Our pipe loader hangs on a horizontal tube that swings up by 90 degrees. Please design the knuckle between that tube and its pivot pin.

Take the pivot's axis as origin. The pin is 90 across and lies between two bracket plates, 200 apart. It runs in two bought self-lubricating bushes, 95 outside and 80 long, which go into your part. The bracket's base plate stands 125 behind the axis. The tube starts 160 in front of it, square to the pin: 170 outside, 20 wall, to be welded on.

The worst load is a twist of 22 kN m about the tube's axis, when the arm's drive runs against an obstacle, with 161 kN from the lift cylinder along the tube. Mud and water are everywhere. 12 a year.

Twist is what this knuckle must pass to the pin, so the bushes should stand as far apart as the bracket allows. The block is 195 thick, which leaves 2.5 on each side. The bushes' centres are then 115 apart. Each takes 191 kN from the twist and 80 at right angles from the cylinder, together 207 kN, or 29 MPa on 90 x 80.

It is flame-cut from S355 plate. The rear is a round of 100 radius about the pin, so it turns 25 clear of the base plate. The front is a flat face, 200 x 195, at 160. The tube's end lands on it with at least 12 left all round for the weld.

The seats of 95 x 80 are milled from each face after welding, so the weld can't distort them. Between them the hole is 92 and doesn't touch the pin. Four holes of 9 hold the block on the milling table.

The part in FreeCAD (millimetres):

```python
"""Tube root."""

import FreeCAD as App
import Part
from FreeCAD import Vector

LEAD_IN = 1
FIXTURE_HOLE = 9  # holds a large plate on the milling table
PIN_D = 90
ROOT_R, ROOT_L, ROOT_T, ROOT_WAY = 100, 160, 195, PIN_D + 2
PIVOT_BUSH = (95, 80)
Z = Vector(0, 0, 1)


def seat(d, depth, point, way):
    """A bore with a lead-in, from point along way."""
    bore = Part.makeCylinder(d / 2, depth, point, way)
    lead_in = Part.makeCone(d / 2 + LEAD_IN, d / 2, LEAD_IN, point, way)
    return [bore, lead_in]


ROOT_FIXTURE = [(x, y) for x in (-120, 40) for y in (-65, 65)]

top_right = Vector(0, ROOT_R, 0)
top_left = Vector(-ROOT_L, ROOT_R, 0)
bottom_left = Vector(-ROOT_L, -ROOT_R, 0)
bottom_right = Vector(0, -ROOT_R, 0)
outline = Part.Wire([
    Part.LineSegment(top_right, top_left).toShape(),
    Part.LineSegment(top_left, bottom_left).toShape(),
    Part.LineSegment(bottom_left, bottom_right).toShape(),
    Part.Arc(bottom_right, Vector(ROOT_R, 0, 0), top_right).toShape(),
])
root = Part.Face(outline).extrude(Z * ROOT_T)

cuts = [Part.makeCylinder(ROOT_WAY / 2, ROOT_T)]
cuts += seat(*PIVOT_BUSH, Vector(0, 0, ROOT_T), Vector(0, 0, -1))
cuts += seat(*PIVOT_BUSH, Vector(0, 0, 0), Z)
for x, y in ROOT_FIXTURE:
    cuts.append(Part.makeCylinder(FIXTURE_HOLE / 2, ROOT_T, Vector(x, y, 0)))
for tool in cuts:
    root = root.cut(tool)

result = root.removeSplitter()
Part.show(result)
```
